Below the focusing lens of a laser welding head, the nozzle's long barrel needs a mount that also lets in the shielding gas. The datum is the underside of the lens block, on the beam's axis.

- Lens block: 45 mm square. A window drawer, 25 mm wide, slides in its underside and rests on this part. Four M3 screws on a 33 mm square pass through its 28 mm height into the head above, where they need about 7 mm of thread. They are put in from below.
- Beam: the opening above is Ø16 and must not be narrowed.
- Barrel: male thread M24 × 1, 10 mm long, with a Ø32 shoulder.
- Gas: argon at 0.1 bar through an M5 fitting of Ø10, from the side. It must enter above the barrel.
- A knock of 50 N at the nozzle's end, 179 mm below the datum.
- The head is moved fast, so mass counts.
- 200 a year.

Gas has to enter above the thread, so height is shared out first. The top 8 mm are a plain 17 mm bore, wider than the beam's opening, and the gas way meets it 6 mm down. Below 2 mm of Ø23 core, left for the tap's run-out, the M24 × 1 thread fills the lower 12 mm. That makes 22 mm in all.

I turn it from 6061 aluminium for its low mass. The outside is 56 mm, which leaves metal round the screw heads on their 33 mm square. A small flat on the side seats the fitting.

The heads are sunk 12 mm, so 10 mm stay under them. With the 28 mm block, a standard M3 × 45 screw then has its 7 mm of thread. A knock strains the screws most where the lens block meets the head, 179 + 28 = 207 mm above the nozzle's end: 50 N × 207 mm = 10.4 N m. Shared by two screws 33 mm from the other pair, that is 157 N each, which an M3 carries easily.

The model, in FreeCAD:

```python
"""Barrel flange. Z = 0 is the face against the lens block, on the beam's axis; Z runs down toward the nozzle."""

import FreeCAD as App
import Part
from FreeCAD import Vector


def grid(wide, high):
    return [(-wide / 2, -high / 2), (wide / 2, -high / 2), (wide / 2, high / 2), (-wide / 2, high / 2)]


PITCH = {3: 0.5, 4: 0.7, 5: 0.8, 6: 1, 8: 1.25, 10: 1.5, 12: 1.75, 16: 2}
CLEARANCE = {3: 3.4, 4: 4.5, 5: 5.5, 6: 6.6, 8: 9, 10: 11, 12: 13}

BARREL_FLANGE, BARREL_FLANGE_THICK = 56, 22
GAS_PORT = Vector(BARREL_FLANGE / 2 - 1, 0, 6)

# Outside, chamfered at both ends
part = Part.makeCylinder(BARREL_FLANGE / 2, BARREL_FLANGE_THICK)
part = part.makeChamfer(1, [e for e in part.Edges if isinstance(e.Curve, Part.Circle)])

# Stepped bore
for d, start in [(17, 0), (23, 8), (24, 10)]:
    part = part.cut(Part.makeCylinder(d / 2, BARREL_FLANGE_THICK - start, Vector(0, 0, start)))

# Nozzle barrel screws: clearance holes, with counterbores down to the grip
grip = 10
for x, y in grid(33, 33):
    hole = Part.makeCylinder(CLEARANCE[3] / 2, BARREL_FLANGE_THICK, Vector(x, y, 0))
    sink = Part.makeCylinder(6 / 2, BARREL_FLANGE_THICK - grip, Vector(x, y, grip))
    part = part.cut(hole).cut(sink)

# Gas port
part = part.cut(Part.makeBox(2, 24, 44, GAS_PORT - Vector(0, 12, 22)))

# Gas way: M5 thread, then its core drilled on into the bore
inward = Vector(-1, 0, 0)
core = round(5 - PITCH[5] + 0.01, 1)
part = part.cut(Part.makeCylinder(core / 2, 20, GAS_PORT, inward))
part = part.cut(Part.makeCylinder(5 / 2, 7, GAS_PORT, inward))

result = part
Part.show(result)
```
